- Job: carries the drive of a small tracked robot from a gearmotor to the track's shaft, 1:1. The same piece sits on both shafts, 190.5 mm apart.
- Chain: 1/2 x 1/8 inch, 40 links. Pitch 12.7 mm, rollers 7.75 mm, 3.4 mm between inner plates.
- Shafts: 12 mm round, with a square 9 mm across flats, its corners left at 12 mm diameter. At least 2.5 mm of the square's length drives. An M8 nut clamps from the end.
- Torque: 5 N m running, 20 N m peak, both ways, at 50 rpm.
- Open to dust, greased by hand.
- Four a year.

With 40 links on equal wheels 190.5 mm apart, 30 pitches lie in the two straight runs, so 10 are left for the wheels: ten teeth, on a pitch radius of 20.5 mm.

The blank is 3 mm C45 plate cut by laser, square hole included. That leaves 0.2 mm each side in the 3.4 mm chain. Both sides of the tips are then relieved on the mill, 0.8 mm deep over 4 mm, so a 1.4 mm tip leads into the chain.

The square hole is 9.1 mm, a slip fit. At 20 N m the flats press on the 2.5 mm of square at about 380 MPa near the corners. Mild steel at 235 MPa would yield there, which is why the plate is C45; normalised, at about 340 MPa, even that beds in slightly at the peak. From the square's corners to the tooth roots there are still 10 mm of metal.

The part in build123d (millimetres):

```python
"""Small sprocket."""

import math
from build123d import *

def sin(degrees):
    return math.sin(math.radians(degrees))


def cos(degrees):
    return math.cos(math.radians(degrees))


def polar(radius, degrees):
    return (radius * cos(degrees), radius * sin(degrees))


PITCH = 12.7
SMALL_TEETH = 10
SMALL_TIP_R = 23.2
SPROCKET_T, SEAT_R, SEAT_ANGLE = 3, 4, 62
TOOTH_RELIEF, TOOTH_RELIEF_H = 0.8, 4  # each side of the tips leads the chain on: 0.06 of the pitch, as ISO 606 has it for cycle chains
SQUARE = 9  # across the flats, on both shafts


def toothed(teeth, half_tooth):
    """A wheel's outline from half of one pitch: runs of two or three polar points (a line or an arc), from 0 to half the pitch angle."""
    step = 360 / teeth
    first, *flank, last = half_tooth
    with BuildSketch() as shape:
        with BuildLine():
            for k in range(teeth):
                mirrored = [[(r, step - a) for r, a in run] for run in flank]
                across = [[(first[-1][0], -first[-1][1]), *first], [*last, (last[0][0], step - last[0][1])]]
                for run in (*across, *flank, *mirrored):
                    points = [polar(r, a + k * step) for r, a in run]
                    Line(*points) if len(points) == 2 else ThreePointArc(*points)
        make_face()
    return shape.sketch


def sprocket_outline(teeth, tip_r):
    """Roller seats, the first on +X, with straight flanks up to the tips."""
    pitch_r = PITCH / 2 / sin(180 / teeth)
    x, y = pitch_r - SEAT_R * cos(SEAT_ANGLE), SEAT_R * sin(SEAT_ANGLE)
    along = x * sin(SEAT_ANGLE) + y * cos(SEAT_ANGLE)
    flank = math.sqrt(along**2 + tip_r**2 - x * x - y * y) - along
    seat, tip = ((math.hypot(u, v), math.degrees(math.atan2(v, u))) for u, v in ((x, y), (x + flank * sin(SEAT_ANGLE), y + flank * cos(SEAT_ANGLE))))
    return toothed(teeth, [[(pitch_r - SEAT_R, 0), seat], [seat, tip], [tip, (tip_r, 180 / teeth)]])


def tooth_reliefs(tip_r):
    """What comes off both sides of a sprocket's tips."""
    with BuildSketch(Plane.XZ) as section:
        for face, way in ((0, 1), (SPROCKET_T, -1)):
            corners = [(tip_r - TOOTH_RELIEF_H, face), (tip_r + TOOTH_RELIEF_H / 2, face), (tip_r + TOOTH_RELIEF_H / 2, face + way * 1.5 * TOOTH_RELIEF)]
            Polygon(*corners[::way], align=None)
    return section.sketch


def small_sprocket_blank():
    with BuildSketch() as blank:
        add(sprocket_outline(SMALL_TEETH, SMALL_TIP_R))
        Rectangle(SQUARE + 0.1, SQUARE + 0.1, mode=Mode.SUBTRACT)
    return blank.sketch


with BuildPart() as sprocket:
    extrude(small_sprocket_blank(), amount=SPROCKET_T)
    revolve(tooth_reliefs(SMALL_TIP_R), Axis.Z, mode=Mode.SUBTRACT)

result = sprocket.part
```
